Two fixed fins, one above and one below the tail, keep a slow underwater glider on course. Design the one piece that serves for both.

- Mounting: a slot 6.2 mm wide and 167 mm long in the tail fairing, with cheeks 22 mm high on both sides. The slot's floor slopes at 15°, from 43 mm off the hull's axis at the aft end to 86 mm at the front.
- Two M4 screws cross the cheeks, 14 mm above the floor and 42 mm from each end of the slot.
- Above the tail, two antenna arms pass 15 mm to each side of the fin's middle plane. The mast's foot joins them, and swings over the fin when the antenna is raised. The pivot lies on the hull's axis, 34 mm aft of the fairing's end, and the foot comes no nearer to it than 280 mm.
- The crate allows 300 mm from the hull's axis.
- Speed is about 0.3 m/s. The real load is handling: 50 N sideways at the tip.
- Sea water for weeks; users may have to swap a broken fin.

60 a year.

At 0.3 m/s a flat plate steers well enough, so there's no need for a moulded profile. The slot asks for 6 mm sheet, and I use phenolic laminate, which doesn't corrode and can be routed with no tooling at this number. Such sheet can come several tenths of a millimetre too thick, and the slot leaves only 0.2 mm, so each fin is measured at the root, spares included, and one over 6.1 mm is sanded down to that over the lowest 22 mm, which go between the cheeks. That leaves it 0.1 mm of play. The model below shows sheet of the nominal 6 mm, which needs no sanding.

Handling sets the strength. With 50 N at the tip, up to 175 mm above the cheeks, and a root about 150 mm long, bending stress is 50 × 175 / 900 = 10 MPa, low for laminate.

The fin reaches 240 mm from the axis, well within the crate. Its farthest point lies 255 mm from the antenna's pivot, so the mast's foot clears it by 25 mm. It tapers from 167 mm at the root to 57 mm at the tip and leans aft, which puts area far back, where it steadies the hull best. The tip's corners are rounded to 14 mm and all edges to 2 mm, so they don't cut hands or catch lines. Two plain 4.5 mm holes match the cheek screws, and a third small hole lies above them. Being symmetrical about its plane, the fin fits above or below.

The part in CadQuery (millimetres):

```python
"""Upright fin. x runs forward from the tail fairing's aft end, y outward from the hull's axis; one face lies on z = 0."""

import math
import cadquery as cq

AXIS_Z = 240
TAIL_END = 56
END_R = 38
CLEAR = {2: 2.4, 3: 3.4, 4: 4.5, 5: 5.5, 6: 6.6, 8: 9}  # ISO 273, medium


def polar(r, angle, centre=(0, 0)):
    return centre[0] + r * math.cos(math.radians(angle)), centre[1] + r * math.sin(math.radians(angle))


FIN_T = 6  # nominal sheet; thicker sheet is sanded to 6.1 over the lowest 22, to enter the slot
FIN_EDGE = 2
ROOT_SLOPE = 15
ROOT_START = 18
FIN_SCREW_H = 14
FIN_SCREW_END = 42


class Fin:
    def __init__(self, root, reach, tip, corner, eyes=()):
        self.root = root  # where the root ends, along the fairing's slope
        self.reach = reach
        self.tip = tip  # the tip's corners, measured forward from a point TAIL_END aft of the fairing's end
        self.corner = corner
        self.eyes = eyes  # small holes, along the fairing's slope and out from it


UPRIGHT_FIN = Fin(185, AXIS_Z, (55, 112), 14, ((100, 48),))


def on_root(along, out):
    """A place on the tail fairing's slope, as (distance from its end, radius)."""
    return polar(out, ROOT_SLOPE + 90, polar(along, ROOT_SLOPE, (0, END_R)))


def fin_screws(fin):
    return [on_root(u, FIN_SCREW_H) for u in (ROOT_START + FIN_SCREW_END, fin.root - FIN_SCREW_END)]


def fin_holes(fin):
    return [*fin_screws(fin), *[on_root(*eye) for eye in fin.eyes]]


def fin_outline(fin):
    return [on_root(ROOT_START, 0), on_root(fin.root, 0), *[(x - TAIL_END, fin.reach) for x in reversed(fin.tip)]]


fin = UPRIGHT_FIN

blade = (
    cq.Workplane("XY")
    .polyline(fin_outline(fin))
    .close()
    .extrude(FIN_T)
    .edges("|Z and >Y")
    .fillet(fin.corner)
    .edges("|Z and (<Y or >X)")
    .fillet(3)
    .faces("|Z")
    .edges()
    .fillet(FIN_EDGE)
    .faces(">Z")
    .workplane(origin=(0, 0, FIN_T))
    .pushPoints(fin_holes(fin))
    .hole(CLEAR[4])
)

result = blade
```
